A starter's solenoid plunger also closes the main contacts, through this rod. Stations run rearward from the bottom of the plunger's bore, on which the rod's front end rests.

- Plunger: bore of 12 mm diameter; it pushes the rod back by 15 mm.
- Return spring: 11.2 mm outside, 8.4 mm inside, front end at 2; it pushes the rod forward with 34 to 82 N.
- Fixed iron core: an 8.2 mm bore guides the rod.
- Contact spring: 7.6 mm outside, 5.4 mm inside, from 54 to 68, 32 to 45 N rearward.
- Contact bridge with its insulation: 5.2 mm bore, from 68 to 74 at rest. It must slide 1.5 mm forward on the rod, but not come off the rear.
- The cap's floor is at 91.9 when the rod is at rest.
- The rod passes through the magnet's working gap and must not weaken the pull.
- 50,000 a year.

The rod bridges the gap between core and plunger, so a steel one would lead flux past it. I take brass C260, which isn't magnetic and forms well cold.

It is headed from 8 mm wire. The head is 11.4 mm across and 2 mm thick: wide enough for the return spring, and free in the plunger's 12 mm bore. The shank of 7.8 mm slides in the core with 0.4 mm of play on the diameter and runs inside the spring.

At 54 mm the shank drops to 5 mm. The step backs the contact spring, and the thin end carries spring and bridge, which can slide forward along it as the contacts meet.

Behind the bridge, at 74 mm, a groove of 4 mm diameter and 0.75 mm width is rolled in for a standard retaining clip. So the bridge goes on last, from the end, and no thread is needed. The rod ends at 76.2 mm. After 15 mm of travel it is still 0.7 mm off the cap's floor.

The part in CadQuery (millimetres):

```python
"""Switch rod, along z, which points forward.

The bottom of the plunger's bore is at z = -63, so a station s of the brief lies at z = -63 - s.
"""

import cadquery as cq

STROKE, OVERTRAVEL = 15, 1.5  # the plunger's travel, and what is left of it when the contacts meet
SPRING_SEAT_Z = -63
ROD_D, ROD_END_D, ROD_HEAD_D, ROD_HEAD, ROD_STEP_Z = 7.8, 5, 11.4, 2, -117
CONTACT_Z = -149
BRIDGE_Z = CONTACT_Z + STROKE - OVERTRAVEL
WASHER_T = 1.5


def meridian(*points):
    """Half of a round piece, from corners (r, z), to be revolved about z."""
    return cq.Workplane("XZ").polyline(points).close()


ROD_GROOVE_Z, ROD_END_Z = BRIDGE_Z - WASHER_T - 0.75, BRIDGE_Z - WASHER_T - 2.2
ROD_PROFILE = [(0, ROD_END_Z), (ROD_END_D / 2, ROD_END_Z), (ROD_END_D / 2, ROD_STEP_Z), (ROD_D / 2, ROD_STEP_Z), (ROD_D / 2, SPRING_SEAT_Z - ROD_HEAD),
               (ROD_HEAD_D / 2, SPRING_SEAT_Z - ROD_HEAD), (ROD_HEAD_D / 2, SPRING_SEAT_Z), (0, SPRING_SEAT_Z)]


def make_ring(bore, outside, length):
    """A ring standing on z = 0; here it cuts the clip's groove."""
    return cq.Workplane("XY").circle(outside / 2).circle(bore / 2).extrude(length)


rod = (
    meridian(*ROD_PROFILE)
    .revolve(360, (0, 0, 0), (0, 1, 0))
    .cut(make_ring(4, 7, 0.75).translate((0, 0, ROD_GROOVE_Z)))  # DIN 6799 4
)

result = rod
```
